Two ball rails lie in grooves across a tilting platform and end just inside its sides, and on each side one part must close both groove ends, flush with the platform. The seat is a recess 75.5 mm long, 11 mm high and 2 mm deep, open at both ends, with three M2 threads on its centre line, one in the middle and one 31.25 mm to either side. As the platform swings ±5°, its recess ends pass fixed walls only 1 mm away; the part bears no load, works indoors, and is needed 400 times a year.

With no load to carry, the part only has to be flat, flush and clear of the walls. It is laser-cut from 2 mm 5052 sheet, the depth of the recess, and drilled and countersunk in a jig.

The strip is 75.2 × 10.7 mm. The 0.15 mm at each end keeps it out of the 1 mm gap to the fixed walls, even if it is screwed on slightly off centre. The same 0.15 mm above and below lets it drop into the recess.

A single strip covers both rail ends, which saves a second plate on each side. Three countersunk M2 screws use the threads given, and their heads sit flush, so nothing stands out when the platform swings. The strip is symmetrical and fits either side.

CAD program (FreeCAD, mm):

```python
"""Side strip."""

import FreeCAD as App
import Part
from FreeCAD import Vector

CAP_T = 2
FRONT_ROW, REAR_ROW, ROW_GAP = 17.5, 94, 1
BODY_FRONT, BODY_REAR = FRONT_ROW + ROW_GAP / 2, REAR_ROW - ROW_GAP / 2
STRIP_H = 11
STRIP_PITCH = 31.25
CAP_PLAY = 0.15


def sunk_m2(at, thickness):
    r, rim = 2.4 / 2, 4.4 / 2
    floor = at - Vector(0, 0, thickness)
    sink = at - Vector(0, 0, rim - r)
    bore = Part.makeCylinder(r, thickness - (rim - r), floor)
    return bore.fuse(Part.makeCone(r, rim, rim - r, sink))


STRIP_HOLES = [sunk_m2(Vector(k * STRIP_PITCH, 0, CAP_T), CAP_T) for k in (-1, 0, 1)]

length = BODY_REAR - BODY_FRONT - 2 * CAP_PLAY
width = STRIP_H - 2 * CAP_PLAY
strip = Part.makeBox(length, width, CAP_T, Vector(-length / 2, -width / 2, 0))
for hole in STRIP_HOLES:
    strip = strip.cut(hole)

result = strip.removeSplitter()
Part.show(result)
```
